- Sits on a motor's 12 mm shaft between the inner rings of two 6901 bearings, and turns with them at up to 2,700 rpm.
- The outer rings are kept apart by an aluminium spacer, 19.00 mm long with a 21.5 mm bore, which stands still.
- The inner rings are 15.8 mm outside; seals start just beyond.
- A screw at the shaft's end clamps rings and spacer together with about 3 kN.
- That clamping should take up the bearings' play.
- At assembly the spacer goes in before the shaft, which then comes through from above and must find the bore.
- 240 a year.

Play is taken up by length: this spacer is shorter than the outer one, so clamping draws the inner rings toward each other. A fixed difference of 0.03 mm would be too little to be sure that the balls bear: a 6901 of normal clearance has 0.003 to 0.018 mm of radial play, which is roughly 0.04 to 0.09 mm endwise, and a tight seat takes up only part of it. So before a spacer is finished, its two bearings are measured, each in a ring bored like its seat. The inner ring is pushed toward the side that will face the spacer, and there I gauge how far its face stands out beyond the outer ring's; a face that stays behind counts as minus. The spacer is then faced shorter than the outer one by the sum of the two. The model shows a typical 0.06 mm, which makes it 18.94 mm long. Endwise play alone doesn't tell this length, as the grooves of ordinary bearings needn't lie midway in their rings. The clamp squeezes it by another 0.01 mm, which gives a light preload. Such a small difference is safer gauged than trusted to two tolerances, so each spacer is measured against its mate. The two then stay together with their bearings, whose sides toward the spacer are marked. Both are aluminium and grow alike as the motor warms.

I turn it from 6061 rod in one chucking, which keeps bore and faces true, and leave it 19.2 mm long, so that there is enough to face off even where the inner rings stay behind. The last facing is done at the lower end, on a mandrel through the bore, which keeps that face true and the chamfer at the top whole. The body is 15.5 mm outside, so it touches the inner rings and not the seals. The bore is 12.1 mm, an easy fit on the shaft. That leaves 74 mm², and 3 kN gives 41 MPa. At the top face the bore's chamfer leaves 54 mm², and there it gives 56 MPa, still far below the 240 MPa at which 6061-T6 yields.

A 21 mm collar, 2 mm thick, centres the loose spacer inside the outer one until the shaft arrives, then runs with 0.25 mm clearance. A 0.5 mm chamfer at the top of the bore leads the shaft in.

The model, in CadQuery:

```python
"""Shaft spacer."""

import cadquery as cq

BREAK = 0.5  # lead-in chamfers
PILOT_RECESS = 2
BEARING_BORE = 12
BEARING_W = 6
BEARING_TOP = 29
BEARING_PRELOAD = 0.06  # typical; each spacer is left long, then faced to suit its own two bearings
COLLAR_D = 21
COLLAR_H = 2
RETAINER_D = 15.5

SPACER_H = BEARING_TOP + PILOT_RECESS - 2 * BEARING_W
SHAFT_SPACER_H, SHAFT_SPACER_R = SPACER_H - BEARING_PRELOAD, BEARING_BORE / 2 + 0.05
# (radius, length) corners of the half section
SHAFT_SPACER_OUTLINE = [
    (SHAFT_SPACER_R, 0),
    (RETAINER_D / 2, 0),
    (RETAINER_D / 2, COLLAR_H),
    (COLLAR_D / 2, COLLAR_H),
    (COLLAR_D / 2, 2 * COLLAR_H),
    (RETAINER_D / 2, 2 * COLLAR_H),
    (RETAINER_D / 2, SHAFT_SPACER_H),
    (SHAFT_SPACER_R + BREAK, SHAFT_SPACER_H),
    (SHAFT_SPACER_R, SHAFT_SPACER_H - BREAK),
]

result = (
    cq.Workplane("XZ")
    .polyline(SHAFT_SPACER_OUTLINE)
    .close()
    .revolve(360, (0, 0, 0), (0, 1, 0))
)
```
